In a 28 litre hydraulic tank the returning oil must not run straight to the suction strainer, but take a detour on which air can rise out of it. Inside, the tank is 294 mm long, 292 mm from back to front and 382 mm high, its front wall sloping inward from 160 mm up. Return pipe and strainer, both 48 mm thick, hang 65 mm either side of the middle of the length, 52 mm from the back wall. The tank is filled to its sight glass, 315 mm up, which makes 25 litres of oil. The flow is 22 l/min, and a raised mast draws 12 litres out of the tank. One per tank makes 60 a year.

A wall between the two pipes forces the detour. It is a flat 3 mm sheet of S235, laser-cut and welded to the tank's back and floor.

The sheet reaches 197 mm out from the back and leaves a 95 mm gap at the front wall. Oil then travels about 320 mm round its end, where the direct way is 130 mm. With the mast up, some 13 litres remain, about 150 mm deep. Through the gap the oil moves at only 367 cm³/s / (9.5 x 15 cm) = 2.6 cm/s, slow enough for bubbles to rise.

It is 280 mm high, so it stands well clear of the oil at that level. In a full tank some oil also passes over the top. Its upper front corner still misses the sloping wall by about 20 mm, so a plain rectangle fits.

CAD program (build123d, mm):

```python
"""Tank baffle, drawn flat: x is measured from the truck's middle, y from the ground.

The inside of the tank's back wall is at x = 793, the top of its floor at y = 355.
"""

from build123d import *

DECK = 350
TANK_Y = (790, 1088)
TANK_T = 3
TANK_FLOOR_T = 5


def slab(corners, thick, plane=Plane.XY, mode=Mode.ADD):
    """Extrudes an outline of (u, v) or (u, v, corner radius) from the plane."""
    with BuildSketch() as sketch:
        Polygon(*[c[:2] for c in corners], align=None)
        for u, v, r in (c for c in corners if len(c) == 3 and c[2]):
            fillet(sketch.vertices().sort_by_distance((u, v, 0))[0], r)
    extrude(plane * sketch.sketch, amount=thick, dir=plane.z_dir, mode=mode)


def rect(u0, u1, v0, v1, r=0):
    return [(u0, v0, r), (u1, v0, r), (u1, v1, r), (u0, v1, r)]


TANK_FOOT = DECK + TANK_FLOOR_T

with BuildPart() as baffle:
    slab(rect(TANK_Y[0] + TANK_T, TANK_Y[0] + 200, TANK_FOOT, TANK_FOOT + 280), TANK_T)

result = baffle.part
```
